This seat carries 1,995 mm of the left guide rail of a robot track and is welded onto a 150 mm wide box beam. Measured from the rail's centre line, the beam's top reaches 50 mm outward and 100 mm inward, with its corners rounded to 12 mm. The rail is 45 mm wide and is held by M12 × 35 screws, 14 mm of which enter the seat, every 105 mm from 52.5 mm off the end. Its bearing blocks pass 9.5 mm above the seat and reach 43 mm to each side. A position switch needs two M6 threads 53 mm inward, at 100 and 150 mm from the seat's middle toward the track's far end, and clamps for setting the rail need M6 threads along the same line. The finished seat lies 17 mm above the beam and must be true after welding. A bearing presses down with up to 2.7 kN. The shop makes 120 a year.

Welding would pull a finished seat out of true, so the pad starts as S235 flat bar, 110 × 25, and is milled only after the section is welded and stress relieved. That leaves the seat 17 mm thick, enough for 14 mm of M12 thread.

The pad reaches 29 mm outward and 81 mm inward of the rail's centre. Up to its rounded corners the beam stays flat for 9 mm outside the pad and 7 mm inside it, room for a fillet weld with legs of up to 7 mm, and the M6 line still lies well inside the bar.

Milling also leaves a shoulder on the outer side, 6.5 mm wide and 6 mm high, against the rail's flank. The blocks pass 3.5 mm above it. Nineteen M12 holes follow the rail's pitch. Ten M6 holes, 200 mm apart, serve the setting clamps; one of them also takes the switch's first screw, and an eleventh takes its second.

CAD program (FreeCAD, mm):

```python
"""Rail pad B. X points outward from the rail's centre, Z up from the beam's top.
Y runs from the seat's middle toward the track's near end, against the Y of PAD_Y and HOME_AT."""

import FreeCAD as App
import Part
from FreeCAD import Vector

SECTION = 4000
LENGTH = 2 * SECTION
RAIL_X = 425
RAIL_W = 45
RAIL_PITCH = 105
RAIL_RUN = {"Service rail": 5, "Guide rail": 38, "End rail": 33}
RAIL_COUNT = sum(RAIL_RUN.values())
RAIL_START = (LENGTH - RAIL_COUNT * RAIL_PITCH) / 2
RAIL_HOLES = [RAIL_START + RAIL_PITCH * (k + 0.5) for k in range(RAIL_COUNT)]
PAD_IN, PAD_OUT, PAD_T, SHOULDER_H = -81, 29, 17, 6  # from the rail's centre
PAD_L = (SECTION - RAIL_START) / 2
PAD_Y = [RAIL_START + PAD_L * (k + 0.5) for k in range(4)]
SPARE_X, SPARE_Y = -53, range(-900, 901, 200)  # M6 row on the left pad, for switches and setting clamps
SWITCH_SLOT_X = -24
SWITCH_SLOT_Y = 25
HOME_AT = (-RAIL_X - SPARE_X - SWITCH_SLOT_X, PAD_Y[-1] + SPARE_Y[5] + SWITCH_SLOT_Y)


def through(spots, d):
    """Drills along Z through the whole height of the part."""
    return [Part.makeCylinder(d / 2, PAD_T + SHOULDER_H + 2, Vector(x, y, -1)) for x, y in spots]


def on_pad(bay, x, row):
    """The holes of a row along the track that fall on the pad of that bay."""
    return [(x, y - PAD_Y[bay]) for y in row if abs(y - PAD_Y[bay]) < PAD_L / 2]


bay = 1

profile = [
    (PAD_IN, 0),
    (PAD_OUT, 0),
    (PAD_OUT, PAD_T + SHOULDER_H),
    (RAIL_W / 2, PAD_T + SHOULDER_H),
    (RAIL_W / 2, PAD_T),
    (PAD_IN, PAD_T),
    (PAD_IN, 0),
]
outline = Part.makePolygon([Vector(x, -PAD_L / 2, z) for x, z in profile])
flat = Part.Face(outline).extrude(Vector(0, PAD_L, 0))

# The drills run on through the beam's top wall
drills = through(on_pad(bay, 0, RAIL_HOLES), 12)
drills += through([(SPARE_X, y) for y in SPARE_Y], 6)
# the home switch's second screw
drills += through([(SPARE_X, PAD_Y[-1] - HOME_AT[1] - SWITCH_SLOT_Y)], 6)

result = flat.cut(drills)
Part.show(result)
```
